- Guards hands from a hot plate and carries the vacuum valve. Datum: chuck axis; z = 0 is the underside of a steel shield.
- Hangs from the shield by four M3 screws at 73 mm radius, at 45°.
- Housing inside it: 137 mm across, below z = 0.
- Hot plate: 156 mm across, 160 °C, growing 0.25 mm a side; wafer face at z = 25. Wafers slide off sideways.
- Suction pipe: 4 mm neck along +X at z = 18, lifted out upwards with the plate.
- Valve: 11.9 mm keyed bush, 10 mm long, with 2.5 mm of nut and washer; 16 mm body. Lever on the −Y side, pushed with 10 N.
- A 4 mm hose passes below at (68, −31).
- Glass chips and solvent must drain.
- Room: 95 mm radius, 105 mm towards −Y.
- About 65 °C, 75 °C in a fault. 20 a year, no mould.

Printing in nylon powder makes the ring, valve tab, bosses and hose clip in one piece without a mould. PA12 stands 75 °C. Paint seals it.

The ring is 165 mm inside, 4.5 mm clear of the plate, and 179 mm outside. Its rim is 5 mm below the wafer face, so wafers slide over it. A notch 6 mm wide, open at the top, lets the suction pipe lift out. Eight slots lie in the floor just outside the plate's edge.

Four bosses hold brass inserts, so the screws clamp metal. They keep the floor 0.5 mm below the shield. The valve tab is 6.5 mm thick: with nut and washer that uses 9 of the bush's 10 mm. A key in its 12.4 mm hole stops the valve turning. Only 2.3 mm of nylon remains below that hole, the thinnest place in the tab.

The part in OpenSCAD (millimetres):

```openscad
// Cover. Here z = 0 is its own underside; the shield's underside, the brief's datum, lies at z = 4.

$fn = 96;

PLATEN_T = 18;
PORT_DROP = 7;
BASE_H = 32;
HOUSING_D = 137;
HOUSING_FLOOR = 6;
STANDOFF_H = 20;
BLOCK_H = 24;
BLOCK_GAP = 3;
COVER_D = 179;
COVER_BORE = 165;
COVER_H = 24;
COVER_FLOOR = 3.5;
COVER_OPENING = HOUSING_D + 1;
// it hangs from the shield by brass inserts
BOSS_R = 73;
BOSS_D = 9;
BOSS_H = 7;
BOSS_TOP = 4;
INSERT_D = 4;
INSERT_HOLE = 5.5;
// let offcuts and solvent fall through
DRAINS = 8;
DRAIN_R = 80;
DRAIN_W = 4;
DRAIN_ARC = 16;
TAB_T = 6.5;
TAB_OUT = 97;
TAB_DROP = 24.5;
TAB_BLEND = 6;
TAB_CORNER = 1;
// the key stops the valve turning
TAB_IN = 72;
TAB_HOLE = 12.4;
KEY_W = 1.5;
KEY_H = 1;
NOTCH_W = 6;
// grips the hose
CLIP_AT = [68, -31];
CLIP_DROP = 3;
CLIP_D = 7;
CLIP_HOLE = 3.9;
CLIP_MOUTH = 3.2;
CLIP_L = 6;
VALVE_Y = -88.3;
VALVE_DROP = 16;
FLOOR_Z = BASE_H + HOUSING_FLOOR;
BLOCK_Z = FLOOR_Z + BLOCK_GAP;
SHIELD_Z = FLOOR_Z + STANDOFF_H;
COVER_Z = SHIELD_Z - BOSS_TOP;
FACE_Z = BLOCK_Z + BLOCK_H + PLATEN_T;
PORT_Z = FACE_Z - PORT_DROP;

eps = 0.01;
ROUND_FN = 360;  // facets of the large circles

// tab from y = -inner out to y = -TAB_OUT, with rounded outer corners
module tab_plan(inner) {
    hull() {
        translate([-TAB_T / 2, -TAB_OUT + TAB_CORNER])
            square([TAB_T, TAB_OUT - TAB_CORNER - inner]);
        for (side = [-1, 1])
            translate([side * (TAB_T / 2 - TAB_CORNER), -TAB_OUT + TAB_CORNER])
                circle(TAB_CORNER);
    }
}

module plan() {
    offset(r = -TAB_BLEND) offset(delta = TAB_BLEND) {
        circle(d = COVER_D, $fn = ROUND_FN);
        tab_plan(0);
    }
}

module at_bosses() {
    for (a = [45 : 90 : 315])
        rotate(a) translate([BOSS_R, 0, BOSS_TOP]) children();
}

module drain() {
    half = DRAIN_ARC / 2;
    r_out = DRAIN_R + DRAIN_W / 2;
    r_in = DRAIN_R - DRAIN_W / 2;
    polygon(concat(
        [for (a = [-half : 1 : half]) r_out * [cos(a), sin(a)]],
        [for (a = [half : -1 : -half]) r_in * [cos(a), sin(a)]]
    ));
    for (a = [-half, half])
        rotate(a) translate([DRAIN_R, 0]) circle(d = DRAIN_W);
}

module valve_hole() {
    difference() {
        circle(d = TAB_HOLE);
        translate([TAB_HOLE / 2, 0]) square([2 * KEY_H, KEY_W], center = true);
    }
}

module notch() {
    circle(d = NOTCH_W);
    translate([-NOTCH_W / 2, 0]) square([NOTCH_W, COVER_H]);
}

module clip() {
    difference() {
        union() {
            circle(d = CLIP_D);
            translate([-CLIP_D / 2, 0]) square([CLIP_D, CLIP_DROP]);
        }
        circle(d = CLIP_HOLE);
        translate([-CLIP_MOUTH / 2, -CLIP_D]) square([CLIP_MOUTH, CLIP_D]);
    }
}

module cover() {
    difference() {
        union() {
            difference() {
                union() {
                    linear_extrude(COVER_H) plan();
                    // the valve's tab
                    translate([0, 0, -TAB_DROP])
                        linear_extrude(TAB_DROP + eps) tab_plan(TAB_IN);
                }
                translate([0, 0, COVER_FLOOR])
                    cylinder(d = COVER_BORE, h = COVER_H, $fn = ROUND_FN);
            }
            at_bosses() translate([0, 0, -BOSS_H]) cylinder(d = BOSS_D, h = BOSS_H);
        }
        at_bosses() translate([0, 0, -INSERT_HOLE])
            cylinder(d = INSERT_D, h = INSERT_HOLE + eps);
        cylinder(d = COVER_OPENING, h = 4 * COVER_H, center = true, $fn = ROUND_FN);
        for (i = [0 : DRAINS - 1])
            rotate((i + 0.5) * 360 / DRAINS)
                translate([0, 0, -eps]) linear_extrude(COVER_FLOOR + 2 * eps) drain();
        // keyed hole for the valve
        translate([0, VALVE_Y, -VALVE_DROP]) rotate([90, 0, 90])
            linear_extrude(2 * TAB_T, center = true) valve_hole();
        // notch under the side fitting
        translate([0, 0, PORT_Z - COVER_Z]) rotate([90, 0, 90])
            linear_extrude(COVER_D) notch();
    }
    // hose clip
    translate([CLIP_AT[0], CLIP_AT[1], -CLIP_DROP]) rotate([90, 0, 0])
        linear_extrude(CLIP_L, center = true) clip();
}

cover();
```
